- Brings the tool drive of a robot's wrist in along the bend axis, from a belt pulley to a mitre gear. 300 a year.
- Datum: the point where the two mitre axes cross; distances along the shaft.
- Mitre gear: bore 10, from 11.5 to its back face at 30, keyway for a 3 mm key, 20 teeth of module 1.5; an M4 set screw at 24 bears on the key and keeps the gear on.
- Lip seal 15 x 26 x 7 from 42 to 49, with oil on the gear's side; it is slid on from that side when the shaft is in.
- Two bearings 12 x 24 x 6, at 50 to 56 and 76.5 to 82.5, with a loose spacer between their inner rings.
- Pulley: bore 11, from 82.5 to 104.5, 4 mm key, held by an M4 end screw. Its bore has a 0.5 mm chamfer, which clears the shaft's step at 82.5 by 0.25 mm, so the pulley lands on the bearing's inner ring.
- Torque 0.64 N m rated, 1.9 N m peak, reversing, about 5,900 rpm.

The sizes fall off on both sides from one large step, so everything slides on from its own end. The 15 mm seal track sits in the middle, with 9.98 mm for the gear on one side, then 12.01 mm for the bearings and 10.98 mm for the pulley on the other.

The step from 15 to 12 mm, at 50, is the stop. The end screw pulls pulley, inner rings and spacer against it, so its pull doesn't go through the balls.

The gear overhangs. At peak its teeth push with about 155 N, 37 mm from that step, which gives roughly 35 MPa in the 12 mm section. C45 takes that easily.

The shaft is 91 mm long and turned against the tailstock, with key seats milled. It starts at 12, just inside the gear's front. The seal track is hardened and ground, and a 3 mm cone on the gear's side leads the lip on.

The part in build123d (millimetres):

```python
"""Cross shaft, along z. Its gear end is at z = 0, which is 12 from the point where the mitre axes cross."""

import math
from typing import NamedTuple
from build123d import *

RIGHT = (1, 0, 0)
REAR = (0, 1, 0)
UP = (0, 0, 1)
PLUG, UNION = 14, 20  # fine threads, M14 x 1.5 and M20 x 1.5; this shaft has neither
PITCH = {3: 0.5, 4: 0.7, 5: 0.8, 6: 1.0, 8: 1.25, 10: 1.5, 12: 1.75, PLUG: 1.5, UNION: 1.5}
TAP_DRILL = {3: 2.5, 4: 3.3, 5: 4.2, 6: 5.0, 8: 6.8, 10: 8.5, 12: 10.2, PLUG: 12.5, UNION: 18.5}
EDGE = 0.5
TIGHT = 0.02
DRILL_POINT = 140
SEAL_CONE = 20


def facing(way, x=0.0, y=0.0, z=0.0):
    """The plane through a point whose normal is that way."""
    return Plane((x, y, z), x_dir=REAR if way[0] else RIGHT, z_dir=way)


def polar(r, angle):
    return r * math.cos(math.radians(angle)), r * math.sin(math.radians(angle))


def circle_of(count, pcd, start=0.0):
    return [polar(pcd / 2, start + 360 * k / count) for k in range(count)]


class Holes(NamedTuple):
    """A pattern of like holes in a face. kind: through, tapped (blind), tapped through, reamed (blind), reamed through or flat."""

    face: Plane
    points: list
    d: float
    depth: float
    kind: str = "through"

    @property
    def drilled(self):
        """Diameter and full-diameter depth of the drilled hole."""
        if self.kind.startswith("tapped"):
            return TAP_DRILL[self.d], self.depth + 3 * PITCH[self.d] * (self.kind == "tapped")
        if self.kind.startswith("reamed"):
            return round(self.d - (0.2 if self.d < 13 else 0.5), 1), self.depth + (self.kind == "reamed")
        return self.d, self.depth

    def places(self, link=Location(), lift=0.0):
        return [link * self.face.location * Pos(u, v, lift) for u, v in self.points]

    def threads(self):
        ends = [[list(self.face.from_local_coords((u, v, w))) for w in (0, -self.depth)] for u, v in self.points]
        return [{"male": False, "d": self.d, "pitch": PITCH[self.d], "from": a, "to": b} for a, b in ends]


class Round(NamedTuple):
    """A turned piece from z = 0 up: (diameter, end) of each step, outside and inside; root rounds the foot of its tall shoulders.

    cone: (z, length) of the edge that leads a lip seal on; bell: the radius of the bore's lower mouth."""

    outside: list
    inside: list = ()
    root: float = 0
    cone: tuple = ()
    bell: float = 0

    @property
    def length(self):
        return self.outside[-1][1]

    def side(self, steps, way):
        """Points (r, z) of one side, upward, with its edges broken."""
        points, start = [], 0
        for k, (d, end) in enumerate(steps):
            r = d / 2
            for z, other, turn in ((start, k - 1, 1), (end, k + 1, -1)):
                rise = way * (r - steps[other][0] / 2) if 0 <= other < len(steps) else EDGE + 1
                c = min(EDGE, rise / 2, (end - start) / 3)
                if way > 0 and c > 0.1 and z in self.cone[:1]:
                    points += [(r - self.cone[1] * math.tan(math.radians(SEAL_CONE)), z), (r, z + turn * self.cone[1])][::turn]
                elif way < 0 and z == 0 and self.bell:
                    points += [(r + self.bell + EDGE, z), (r, z, self.bell)]
                else:
                    points += [(r - way * c, z), (r, z + turn * c)][::turn] if c > 0.1 else [(r, z, self.root) if self.root and way > 0 and rise < -3 else (r, z)]
            start = end
        return points

    def profile(self):
        return self.side(self.outside, 1) + (self.side(self.inside, -1) or [(0, 0), (0, self.length)])[::-1]


class Servo(NamedTuple):
    """A housed AC servo motor: flange on z = 0, shaft up, elbow plugs (x, z, diameter, stand-off, length) on +y.

    edge: the radius round the cap's end; lid: the height of the round lid on it; hoods: the width of bevelled hoods in place of the plugs' elbows."""

    frame: float
    length: float
    flange: float
    cap: float
    pilot: tuple
    pcd: float
    screw: int
    shaft: tuple
    shoulder: float
    key: tuple
    end_screw: int
    plugs: list
    edge: float = 1
    lid: float = 0
    hoods: float = 0

    @property
    def points(self):
        return circle_of(4, self.pcd, 45)

    @property
    def end_hole(self):
        return Holes(facing(UP, z=self.shaft[1]), [(0, 0)], self.end_screw, 3 * self.end_screw, "tapped")


WRIST_MOTOR = Servo(60, 112, 6, 22, (50, 3), 70, 4, (11, 25), 4.5, (4, 1.5), 4, [(5, -64, 10, 6, 12), (-5, -102, 9, 6, 10)])
SHAFT_SEAL = (15, 26, 7)
SHAFT_BEARING = (12, 24, 6)
FORK_RIGHT = 78
TRUNNION_SEAT = 50
PULLEY_FROM = FORK_RIGHT + WRIST_MOTOR.shoulder
MITRE_BACK = 30
MITRE_BORE = 10
MITRE_KEY = (3, 1.2)
MITRE_SHAFT_END = 12
SHAFT_FROM = MITRE_SHAFT_END
CROSS_SHAFT = Round([(MITRE_BORE - 0.02, MITRE_BACK - SHAFT_FROM), (SHAFT_SEAL[0], TRUNNION_SEAT - SHAFT_FROM), (SHAFT_BEARING[0] + TIGHT / 2, PULLEY_FROM - SHAFT_FROM), (WRIST_MOTOR.shaft[0] - 0.02, FORK_RIGHT + WRIST_MOTOR.shaft[1] - SHAFT_FROM)],
                    cone=(MITRE_BACK - SHAFT_FROM, 3))
CROSS_SHAFT_TAP = WRIST_MOTOR.end_hole._replace(face=facing(UP, z=CROSS_SHAFT.length))
KEY_LONG = 12
KEYSEATS = [(MITRE_BORE, *MITRE_KEY, 10), (WRIST_MOTOR.shaft[0], *WRIST_MOTOR.key, CROSS_SHAFT.outside[2][1] + 7.5)]  # DIN 6885 A: shaft, width, proud, middle


def outline(points):
    """A face through (u, v) corners; (u, v, radius) rounds that corner."""
    spots, runs = [Vector(*p[:2]) for p in points], []
    for k, p in enumerate(points):
        here = spots[k]
        if len(p) < 3:
            runs.append([here])
            continue
        a, b = (spots[k - 1] - here).normalized(), (spots[(k + 1) % len(spots)] - here).normalized()
        half = math.acos(a.dot(b)) / 2
        runs.append([here + a * (p[2] / math.tan(half)), here + (a + b).normalized() * (p[2] / math.sin(half) - p[2]), here + b * (p[2] / math.tan(half))])
    edges = []
    for run, after in zip(runs, runs[1:] + runs[:1]):
        if len(run) == 3:
            edges.append(Edge.make_three_point_arc(*run))
        if (run[-1] - after[0]).length > 1e-6:
            edges.append(Edge.make_line(run[-1], after[0]))
    return upward(Face(Wire(edges)))


def upward(face):
    return face if face.normal_at().Z > 0 else -face


def wrap(a, ra, b, rb):
    """The face inside a band that is drawn round two circles."""
    a, b = Vector(*a), Vector(*b)
    along = math.degrees(math.atan2(b.Y - a.Y, b.X - a.X))
    spread = math.degrees(math.acos((ra - rb) / (b - a).length))
    first, second = [a + polar(ra, along + t) for t in (spread, 180, -spread)], [b + polar(rb, along + t) for t in (-spread, 0, spread)]
    return upward(Face(Wire([Edge.make_three_point_arc(*first), Edge.make_line(first[2], second[0]), Edge.make_three_point_arc(*second), Edge.make_line(second[2], first[0])])))


def prism(sketch, plane, start, end, taper=0.0, mode=Mode.ADD):
    """Extrudes the sketch from start to end along the plane's normal; its sides lean in by the taper."""
    way = plane.z_dir * math.copysign(1, end - start)
    solid = extrude(plane.offset(start) * sketch, amount=abs(end - start), dir=way, mode=Mode.PRIVATE).solid()
    if taper:
        sides = [f for f in solid.faces() if abs(f.normal_at().dot(way)) < 0.5]
        solid = solid.draft(sides, Plane(plane.offset(start).origin, z_dir=way), taper)
    if mode != Mode.PRIVATE:
        add(solid, mode=mode)
    return solid


def spun(points, plane=Plane.XY, mode=Mode.ADD):
    """Revolves (r, z) corners about the plane's normal."""
    return revolve(Plane(plane.origin, plane.x_dir, -plane.y_dir) * outline(points), Axis(plane.origin, plane.z_dir), mode=mode)


def drill(*patterns):
    for holes in patterns:
        r, (d, deep) = holes.d / 2, holes.drilled
        points = [(0, 0.5), (r, 0.5), (r, -holes.depth)]
        if holes.kind in ("tapped", "reamed"):
            points += [(d / 2, -holes.depth), (d / 2, -deep), (0, -deep - d / 2 / math.tan(math.radians(DRILL_POINT / 2)))]
        else:
            points += [(0, -holes.depth)]
        cutter = spun(points, mode=Mode.PRIVATE)
        add([place * cutter for place in holes.places()], mode=Mode.SUBTRACT)


def key_outline(wide, long):
    """DIN 6885 A, along v."""
    return wrap((0, (wide - long) / 2), wide / 2, (0, (long - wide) / 2), wide / 2)


with BuildPart() as shaft:
    spun(CROSS_SHAFT.profile())
    drill(CROSS_SHAFT_TAP)
    for d, wide, proud, middle in KEYSEATS:
        prism(key_outline(wide, KEY_LONG), facing(RIGHT, z=middle), d / 2 + proud - wide, d, mode=Mode.SUBTRACT)

result = shaft.part
```
